- A lamp's outer arm ends in this piece, the upper half of a 40 mm ball joint that turns about an upright axis.
- Datum: centre of its flat underside.
- Arm: 17.46 mm tube, 1.1 mm wall, axis 10.5 mm up, its end 7.5 mm from the joint's axis.
- Pivot: a hollow M10 x 1 stud on the axis, reaching 9 mm up. It pulls with about 460 N at worst.
- Below, a flat washer 39 mm across bears on the underside.
- The lower half carries a 4 mm stop pin at 15 mm radius, which reaches 2.15 mm above the datum. Travel must be at least 270° but never a full turn, with its middle where the pin lies opposite the arm.
- Wires in a 5.5 mm sleeve leave the stud and turn into the arm.
- Antique brass look, indoors; 400 a year.

Stop groove and arm socket compete for the same metal. The socket, 17.6 mm across, comes down to 1.7 mm above the underside, while the groove must be 2.5 mm deep to clear the pin. A full ring would break into the socket. The groove therefore covers 300° between its end centres, with its gap under the arm. At 4.4 mm wide it lets the pin travel about 302°.

The thread is tapped 11 mm deep, 2 mm more than the stud reaches. Between it and the socket's flat floor, 7.5 mm from the axis, 2.5 mm of metal remains.

The wires' way is 8 mm across and lies 13 mm up, so its floor is level with the stud's end at 9 mm and the sleeve turns without a step. Left as drilled, the way's edges are sharp at the tapped hole and at the socket's floor, where they can chafe the sleeve and bare a mains wire. Both ends are therefore rounded by hand to about 0.5 mm before the arm is brazed in; the program notes this and draws the edges plain.

The half ball is turned from brass C360 bar; socket and groove are milled, and the arm is brazed in.

The part in CadQuery (millimetres):

```python
"""Upper elbow."""

from math import cos, radians, sin, tan
import cadquery as cq

LAMP_THREAD = (10, 1)
CORD_BORE = 8
BALL_R = 20
ARM_OFFSET = 10.5  # the arms lie 0.8 inside the balls' poles, so that their ends seat on the sockets' floors
SOCKET_D = 17.6
UPPER_FLOOR = 7.5
UPPER_TAP = 11
UPPER_DRILL = 14.5
UPPER_WAY = 13  # level of the wires' way, whose edges at both ends are rounded by hand to 0.5 before brazing, and drawn plain
PIN_R = 15
STOP_W, STOP_DEPTH, STOP_ARC = 4.4, 2.5, 300


def point(d):
    """Length of a 118 degree drill point."""
    return d / 2 / tan(radians(59))


def core(thread):
    """Tap drill size."""
    return round(thread[0] - thread[1], 1)


# Threaded lamp hole with its tap drill, up from the flat face
tap_r = LAMP_THREAD[0] / 2
drill_d = core(LAMP_THREAD)
lamp_hole = (
    cq.Workplane("XZ")
    .polyline([
        (0, 0),
        (tap_r, 0),
        (tap_r, UPPER_TAP),
        (drill_d / 2, UPPER_TAP),
        (drill_d / 2, UPPER_DRILL),
        (0, UPPER_DRILL + point(drill_d)),
    ])
    .close()
    .revolve(360, (0, 0), (0, 1))
)

# Socket for the arm, open towards +X
socket = (
    cq.Workplane("YZ", origin=(UPPER_FLOOR, 0, ARM_OFFSET))
    .circle(SOCKET_D / 2)
    .extrude(BALL_R - UPPER_FLOOR)
)

# Cord way, drilled from the socket into the lamp hole
cord_way = (
    cq.Workplane("XY", origin=(0, 0, UPPER_WAY))
    .polyline([
        (BALL_R, 0),
        (BALL_R, CORD_BORE / 2),
        (0, CORD_BORE / 2),
        (-point(CORD_BORE), 0),
    ])
    .close()
    .revolve(360, (0, 0), (1, 0))
)

# Round-ended arc slot for the stop pin
end = radians(180 - STOP_ARC / 2)
inner, outer = PIN_R - STOP_W / 2, PIN_R + STOP_W / 2
tip_x = PIN_R * cos(end) + STOP_W / 2 * sin(end)
tip_y = PIN_R * sin(end) - STOP_W / 2 * cos(end)
stop_slot = (
    cq.Workplane("XY")
    .moveTo(outer * cos(end), outer * sin(end))
    .threePointArc((-outer, 0), (outer * cos(end), -outer * sin(end)))
    .threePointArc((tip_x, -tip_y), (inner * cos(end), -inner * sin(end)))
    .threePointArc((-inner, 0), (inner * cos(end), inner * sin(end)))
    .threePointArc((tip_x, tip_y), (outer * cos(end), outer * sin(end)))
    .close()
    .extrude(STOP_DEPTH)
)

half = (
    cq.Workplane("XY")
    .sphere(BALL_R, angle1=0, angle2=90)
    .rotate((0, 0, 0), (0, 0, 1), 180)
    .cut(lamp_hole)
    .cut(socket)
    .cut(cord_way)
    .cut(stop_slot)
)

result = half
```
